The control head of a hand-guided gripper is a rectangular steel tube, 120 x 60 mm outside with 5 mm corner radii and 2 mm walls, and its front needs a closing panel that presses on a rubber gasket and carries the emergency stop and one mode button. From the centre of that opening, four M4 spacers, 7 mm across flats, end at 53.5 mm to each side and 24 mm up and down. Both operators fit the 22 mm pattern of IEC 60947-5-1; the stop has a 45 mm legend disc and a contact block 28 mm wide and 36 mm high behind the panel, the mode button a 29.4 mm bezel, and an operator may strike the stop with 200 N; 40 panels a year, for indoor use.

A flat plate is all this needs, so it is laser-cut from 5052 aluminium and left bare, which spares it paint that button nuts would crack. Its outline follows the tube, 120 x 60 mm with 5 mm corners, so no edge stands out.

The struck stop sets the thickness. Treated as a strip between the screws, the panel takes 4 N m at the stop's hole, where 37.7 mm of width is left. At 4 mm that is 40 MPa; at 2 mm it would be 160, near yield.

The two 22.3 mm holes sit 27 mm either side of the centre. This leaves 17 mm between legend and mode button, so a hand on one does not press the other, and the contact block passes the spacers by 8 mm. The stop's hole is 2 mm above the middle. Four 4.5 mm holes take the M4 screws.

The part in FreeCAD (millimetres):

```python
"""Head panel."""

import FreeCAD as App
import Part
from FreeCAD import Vector

BOTH = (-1, 1)
CLEAR = {3: 3.4, 4: 4.5, 5: 5.5, 6: 6.6, 8: 9}


def corners(width, height):
    return [(u * width / 2, v * height / 2) for u in BOTH for v in BOTH]


BUTTON_HOLE = 22.3
HEAD_W = 120
HEAD_H = 60
HEAD_R = 5
PANEL_T = 4
HEAD_SCREWS = corners(HEAD_W - 13, HEAD_H - 12)
STOP_BUTTON_AT, MODE_BUTTON_AT = (-27, 2), (27, 0)


def drill(points, d):
    """Cylinders that cut holes right through the panel."""
    return [Part.makeCylinder(d / 2, PANEL_T + 2, Vector(x, y, -1)) for x, y in points]


holes = drill((STOP_BUTTON_AT, MODE_BUTTON_AT), BUTTON_HOLE)

plate = Part.makeBox(HEAD_W, HEAD_H, PANEL_T, Vector(-HEAD_W / 2, -HEAD_H / 2, 0))
plate = plate.makeFillet(HEAD_R, [e for e in plate.Edges if abs(e.BoundBox.ZLength - PANEL_T) < 0.01])
plate = plate.cut(drill(HEAD_SCREWS, CLEAR[4]) + holes)

result = plate
Part.show(result)
```
